300 a year: a cup that catches what a dispensing needle spits out when it is purged. It is lifted out, emptied or scraped, and put back many times.

It hangs in a stand, in a round hole 44.4 mm across whose upper edge is 30 mm above the deck. Below that, a radius of 25 mm is free. The foot should stay off the deck so that spilt glue can't bond it. The stand is set on the deck by hand, and only two magnets hold it there.

The tool comes down leaning at 45°. Heights are from the deck and radii from the hole's axis:
- The needle's tip stops at 46.5 mm, 14 mm off the axis, and must be inside the cup.
- The tool's holder has two low corners: one at a radius of 24.5 mm and a height of 59 mm, one at 25.5 mm and 59.6 mm.
- Beyond a radius of 26 mm, nothing of the tool is lower than 60.5 mm.
- Up to a height of 57 mm, all of the tool is within a radius of 22.5 mm.

It should hold more than one 30 cm³ barrel below the needle. Solvents are used.

A cone locates itself in a round hole and lets hardened glue slide out, so the cup tapers from 38 mm at the foot to 51.2 mm at the mouth over 52 mm. It is 44.4 mm across 25 mm up, so it hangs with its foot 5 mm above the deck and its rim at 57 mm.

That rim is 10.5 mm above the needle's tip, yet 2 mm under the holder's lower corner and 3.5 mm under the parts of the tool that pass beyond a radius of 26 mm. Inside the mouth the tool has 2.6 mm clear all round.

A mouth 3 mm higher on the same taper, with its inner edge rounded to 1.5 mm, would let the holder's outer corner in with only about 0.2 mm to spare. That is too little: a cup 0.1 mm too wide hangs 0.4 mm higher, and the corner would strike it; so it could if the stand is set 0.5 mm off its place. With the rim at 57 mm the first still leaves 1.6 mm under the lower corner, and the second 2.1 mm round the tool. The cup must still hang true, and the fit needs checking on the first ones.

Below the tip the cup holds about 58 cm³, nearly two barrels.

I spin it from 0.5 mm 3003 aluminium. The soft sheet forms easily, and the taper lets it come off the mandrel. A flange turned out to 57 mm stiffens the thin mouth and gives fingers a hold. Foot and rim have rounded corners, so nothing lodges there.

CAD program (FreeCAD, mm):

```python
"""Purge cup. Z starts at the underside of the foot, which hangs 5 mm above the deck."""

import math

import FreeCAD as App
import Part
from FreeCAD import Vector

CUP_FOOT_R, CUP_MOUTH_R, CUP_RIM_R, CUP_HIGH, CUP_SHEET = 19, 25.62, 28.5, 52, 0.5


def outline(points):
    """A face in the XZ plane through corners (a, b) or (a, b, radius)."""
    corners = [Vector(p[0], 0, p[1]) for p in points]
    bends = []  # the points where the outline enters, rounds and leaves each corner
    for i, p in enumerate(points):
        corner = corners[i]
        if len(p) < 3:
            bends.append([corner])
            continue
        radius = p[2]
        back = (corners[i - 1] - corner).normalize()
        ahead = (corners[(i + 1) % len(corners)] - corner).normalize()
        half = back.getAngle(ahead) / 2
        reach = radius / math.tan(half)
        middle = corner + (back + ahead).normalize() * (radius / math.sin(half) - radius)
        bends.append([corner + back * reach, middle, corner + ahead * reach])
    edges = []
    for i, bend in enumerate(bends):
        edges.append(Part.LineSegment(bends[i - 1][-1], bend[0]).toShape())
        if len(bend) == 3:
            edges.append(Part.Arc(*bend).toShape())
    return Part.Face(Part.Wire(edges))


def turned(profile):
    """Revolves corners (radius, z) about Z."""
    return outline(profile).revolve(Vector(0, 0, 0), Vector(0, 0, 1), 360)


def cup_radius(z):
    return CUP_FOOT_R + (CUP_MOUTH_R - CUP_FOOT_R) * z / CUP_HIGH


t = CUP_SHEET
cup = turned([(0, 0), (CUP_FOOT_R, 0, 3), (cup_radius(CUP_HIGH - t), CUP_HIGH - t, 1), (CUP_RIM_R, CUP_HIGH - t), (CUP_RIM_R, CUP_HIGH),
              (CUP_MOUTH_R - t, CUP_HIGH, 1 + t), (cup_radius(t) - t, t, 3 - t), (0, t)])

result = cup
Part.show(result)
```
